- Left side member of the cage that keeps boughs off a mower's engine.
- Datum: ground under the sprocket axle on the machine's centreline; x to the left, y forward, z up, in mm.
- Front end: through a foot plate at (198, 1215, 364). Rear end: in a foot plate at (205, 12, 609).
- A cross hoop lands on it near (244, 296, 803).
- A lug for a sheet bridge to the other side joins it at (370, 480, 774), 144 long.
- It passes outside a hot silencer's shield, 167 in diameter round the line x = 395, z = 655, from y = 292 to 698.
- A bough presses with 1 kN anywhere and must leave no lasting bend.
- Outdoors, scraped by brush. 150 a year.

One continuous tube carries boughs past the engine without an edge to catch on, so the rail is bent rather than welded from pieces. It takes three bends: one above the front foot, one at its widest point beside the silencer, and one where the hoop lands. All have a radius of 70 mm, so one set of tools makes them. That is about twice the diameter, so the tube is bent over a mandrel to keep it round.

The hoop and the bridge rest only on this rail and its twin, so neither counts as a fixed support. The rail spans from foot to foot, 1.23 m in a straight line. With 1 kN in its middle the moment is about 1,000 × 1.23/4 = 308 N·m. Tube of 33.7 × 2.6 mm has a section modulus of 1,835 mm³, which makes 168 MPa. S235 yields at 235, so plain steel is enough. The tube passes the silencer's shield with at least 8 mm to spare.

The model, in build123d:

```python
"""Left rail. Here x runs to the right, so the rail lies at negative x; y and z are as in the brief."""

import math
from build123d import *

X = Vector(1, 0, 0)
Z = Vector(0, 0, 1)
PANEL_T = 4
TOP_FRONT = Vector(222, -18, 633)
SHELF_WAY = Vector(0, math.cos(math.radians(50)), -math.sin(math.radians(50)))  # the flange that the cage stands on
NOSE_RIDGE = Vector(218, 1260, 360)
TUBE_D, TUBE_WALL, TUBE_R, FOOT_T = 33.7, 2.6, 70, 8
RAIL = [Vector(196, 1223, 362), Vector(240, 1000, 537), Vector(507, 675, 737), Vector(240, 296, 809), Vector(205, 12, 609)]


def flip(point, side):
    return Vector(point.X * side, point.Y, point.Z)


def normal_of(corners):
    return sum((a.cross(b) for a, b in zip(corners, [*corners[1:], corners[0]])), Vector()).normalized()


def facing(corners, way):
    """The plane of these corners, its normal on the side of way."""
    normal = normal_of(corners)
    return Plane(corners[0], x_dir=corners[1] - corners[0], z_dir=normal if normal.dot(Vector(way)) > 0 else -normal)


def bent_path(corners, radius):
    """Straights through these corners with bends of one radius."""
    edges, start = [], corners[0]
    for a, b, c in zip(corners, corners[1:], corners[2:]):
        u, v = (b - a).normalized(), (c - b).normalized()
        back = radius * math.tan(math.radians(u.get_angle(v)) / 2)
        edges += [Edge.make_line(start, b - u * back), Edge.make_tangent_arc(b - u * back, u, b + v * back)]
        start = b + v * back
    return Wire([*edges, Edge.make_line(start, corners[-1])])


def pipe(corners, radius, d, wall=0.0):
    with BuildSketch(Plane(corners[0], z_dir=corners[1] - corners[0])) as section:
        Circle(d / 2)
        if wall:
            Circle(d / 2 - wall, mode=Mode.SUBTRACT)
    sweep(section.sketch, bent_path(corners, radius))


def across(a, b):
    """The face between the edge a, b and its mirror image."""
    return [flip(a, -1), a, b, flip(b, -1)]


SHELF_PLANE = facing(across(TOP_FRONT, TOP_FRONT + SHELF_WAY), Z)


def through(a, b, plane, height=0.0):
    """Where the line from a to b passes at that height over a plane."""
    return a + (b - a) * (((plane.origin - a).dot(plane.z_dir) + height) / (b - a).dot(plane.z_dir))


NOSE_SHELF_PLANE = Plane(NOSE_RIDGE, x_dir=X, z_dir=Z)
REAR_FOOT = Plane(through(RAIL[3], RAIL[4], SHELF_PLANE, PANEL_T + FOOT_T / 2) - SHELF_PLANE.z_dir * (FOOT_T / 2), x_dir=X, z_dir=SHELF_PLANE.z_dir)
FRONT_FOOT = Plane(through(RAIL[1], RAIL[0], NOSE_SHELF_PLANE, PANEL_T + FOOT_T / 2) - Z * (FOOT_T / 2), x_dir=X, z_dir=Z)
RAIL_LINE = [through(RAIL[1], RAIL[0], FRONT_FOOT, -7), *RAIL[1:4], REAR_FOOT.origin + REAR_FOOT.z_dir * (FOOT_T / 2)]


def make_right_rail():
    with BuildPart() as part:
        pipe(RAIL_LINE, TUBE_R, TUBE_D, TUBE_WALL)
    return part.part


shape = make_right_rail()

with BuildPart() as part:
    add(shape)
    mirror(about=Plane.YZ, mode=Mode.REPLACE)

result = part.part
```
